Design the cover that closes the front right corner of a circuit breaker to IP20. x runs right from the middle, y back from this cover's front face, z up from the shelf.

- Side plate: x = 189 to 192, front edge y = 2.7. Its top edge runs (y, z) 2.7/291.2, 9/291.5, 12/297.3, 44/299, 44/301.7, 68/303.
- It offers M4 threads at x = 182, z = 24 and 252, in faces at y = 6.
- The front cover goes on afterwards. Its side wall, x = 131.5 to 134, ends at y = 0 and runs from z = 2 to 309.
- A steel wall behind reaches z = 304.5, from y = 64 to 68. The poles begin at y = 68.
- Under this corner a steel floor, z = 3 to 5, runs from y = 10.5 back to that wall.

Stay within x = 195 and z = 315. It sees hands, no other load, and must not feed a flame. Yearly need: 4000.

A visible, flame-retardant shell with this many steps suits injection moulding in PC-ABS V0. The front is 2.5 thick and fluted. A roof runs back to y = 67.8, just short of the poles.

The outer wall is cut to follow the side plate's top edge with a 0.2 gap. Those steps lean 3°, because the mould's halves shut against each other there. Below the roof, the inner and lower edges keep only a 10 mm rim: the inner one borders on the space behind the front cover, and the steel floor closes the underside from y = 10.5.

Two screws near the outer edge would leave the inner edge loose. A tongue therefore reaches 2.5 mm under the front cover's wall, which holds it down along 284 mm. Behind the tongue the rim is thinned, so the junction stays even in thickness.

The screw heads sink into wells 8.6 across. Bosses 12 across carry the clamping force straight to the plate's faces at y = 6.

CAD program (CadQuery, mm):

```python
"""Right side cover."""

from math import radians, tan
import cadquery as cq


def grown(box, by):
    return (box[0] - by, box[1] + by, box[2] - by, box[3] + by)


GAP = 0.2
DRAFT = 0.5
SHUT_OFF = 3  # the lean of an edge along which a mould's halves shut on each other
M4_HOLE = 4.5
M4_WELL = 8.6
M4_BOSS = 12
HALF_WIDTH = 192
HEIGHT = 311
WALL = 2.5
SIDE_TOP = 303
SIDE_FRONT = WALL + GAP
BULKHEAD_Y, BULKHEAD_T, BULKHEAD_Z = 64, 4, (8, 304.5)
SIDE_LEDGES = [(BULKHEAD_Y + BULKHEAD_T, 44, SIDE_TOP), (44, 12, 299), (9, SIDE_FRONT, 291.5)]  # rear end, front end and level of the ledges that the side cover laps over
SIDE_STEPS = [(y, z - (rear - y) * tan(radians(SHUT_OFF))) for rear, end, z in SIDE_LEDGES for y in (rear, end)]  # they lean with the cover's lip
FOOT_OUT = 223
NOSE_HALF = 134
NOSE_BOTTOM = 2
WING, WING_DEPTH = (NOSE_HALF, HALF_WIDTH, NOSE_BOTTOM - 0.5, HEIGHT), BULKHEAD_Y + BULKHEAD_T - GAP
WING_TONGUE = (NOSE_HALF - WALL, NOSE_HALF + 2, 4, 288)  # the front cover holds it down
WING_RIM, FLUTE_PITCH, FLUTE_W, FLUTE_DEPTH, FLUTES = 10, 2, 1.7, 0.2, 27
WING_RIM_END, WING_LIP_Z = HALF_WIDTH - 5, BULKHEAD_Z[1] + 0.8
WING_SCREW_X = 182
WING_SCREW_Z = (24, 252)
WING_SEAT_Y = 3.5
WING_TAB_Y = 6


def pad(y, box, depth, draft=0):
    """A block that reaches forward from y; with draft, its walls lean in."""
    x0, x1, z0, z1 = box
    return (
        cq.Workplane("XZ", origin=((x0 + x1) / 2, y, (z0 + z1) / 2))
        .rect(x1 - x0, z1 - z0)
        .extrude(depth, taper=draft)
    )


def round_off(room, r):
    """Rounds the hollow of a cover that is open to the rear."""
    return room.edges("not >Y").fillet(r)


def side_cover_back():
    """All that lies behind the right side cover's edges: inboard a rim and a lip under the roof, outboard a lip over the side plate."""
    lean = tan(radians(SHUT_OFF))
    back = (
        cq.Workplane("YZ")
        .polyline([(WALL, -HEIGHT), (WING_DEPTH, -HEIGHT)] + [(y - GAP, z + GAP) for y, z in SIDE_STEPS])
        .close()
        .extrude(FOOT_OUT)
    )
    rim = (
        cq.Workplane("XY", origin=(0, 0, -HEIGHT))
        .polyline([(0, 0), (WING_RIM_END + WING_RIM * lean, 0), (WING_RIM_END, WING_RIM), (0, WING_RIM)])
        .close()
        .extrude(2 * HEIGHT)
    )
    under_lip = (
        cq.Workplane("YZ")
        .polyline([
            (WING_RIM, -HEIGHT),
            (WING_DEPTH, -HEIGHT),
            (WING_DEPTH, WING_LIP_Z),
            (WING_RIM, WING_LIP_Z - (WING_DEPTH - WING_RIM) * lean),
        ])
        .close()
        .extrude(WING_RIM_END)
    )
    return back.cut(rim).union(under_lip)


screws, middle = [(WING_SCREW_X, z) for z in WING_SCREW_Z], (NOSE_HALF + HALF_WIDTH) / 2
room = round_off(pad(WING_DEPTH, grown(WING, 0.3 - WALL), WING_DEPTH - WALL, 1), 1)
# along the tongue the rim is as thin as a rib
relief = round_off(
    pad(WING_RIM, (WING_TONGUE[1], middle, WING_TONGUE[2] + 2, WING_TONGUE[3] + 2), WING_RIM - WALL, 1), 0.6
)

flute = (
    cq.Workplane("XY")
    .polyline([(-FLUTE_W / 2, 0), (FLUTE_W / 2, 0), (0, FLUTE_DEPTH)])
    .close()
    .extrude(HEIGHT)
    .val()
)
flutes = (
    cq.Workplane("XY", origin=(middle, 0, 0))
    .rarray(FLUTE_PITCH, 1, FLUTES, 1)
    .eachpoint(lambda place: flute.moved(place), useLocalCoordinates=True)
)

p = pad(WING_DEPTH, WING, WING_DEPTH, DRAFT)
p = p.faces("<Y").edges(">Z").fillet(1.5)
p = p.cut(flutes).cut(room).cut(relief).cut(side_cover_back())
p = p.union(pad(WALL, WING_TONGUE, WALL))

boss_h = WING_TAB_Y - WALL
for x, z in screws:
    p = p.union(cq.Workplane(obj=cq.Solid.makeCone(
        M4_BOSS / 2, M4_BOSS / 2 - boss_h * tan(radians(1)), boss_h,
        cq.Vector(x, WALL, z), cq.Vector(0, 1, 0),
    )))


def inside_corner(edge):
    """The foot of a boss, or the corner between the tongue and the rim."""
    c = edge.Center()
    if abs(c.y - WALL) > 0.01 or edge.Length() < 10:
        return False
    if edge.geomType() == "CIRCLE":
        return abs(edge.radius() - M4_BOSS / 2) < 0.01
    return edge.Length() > 200 and NOSE_HALF < c.x < NOSE_HALF + 1


p = p.edges().filter(inside_corner).fillet(0.6)

for x, z in screws:
    well = cq.Solid.makeCone(
        M4_WELL / 2, M4_WELL / 2 + WING_SEAT_Y * tan(radians(1)), WING_SEAT_Y,
        cq.Vector(x, WING_SEAT_Y, z), cq.Vector(0, -1, 0),
    )
    p = p.cut(cq.Workplane(obj=well))
p = p.cut(cq.Workplane("XZ", origin=(0, WING_TAB_Y, 0)).pushPoints(screws).circle(M4_HOLE / 2).extrude(WING_TAB_Y))

result = p
```
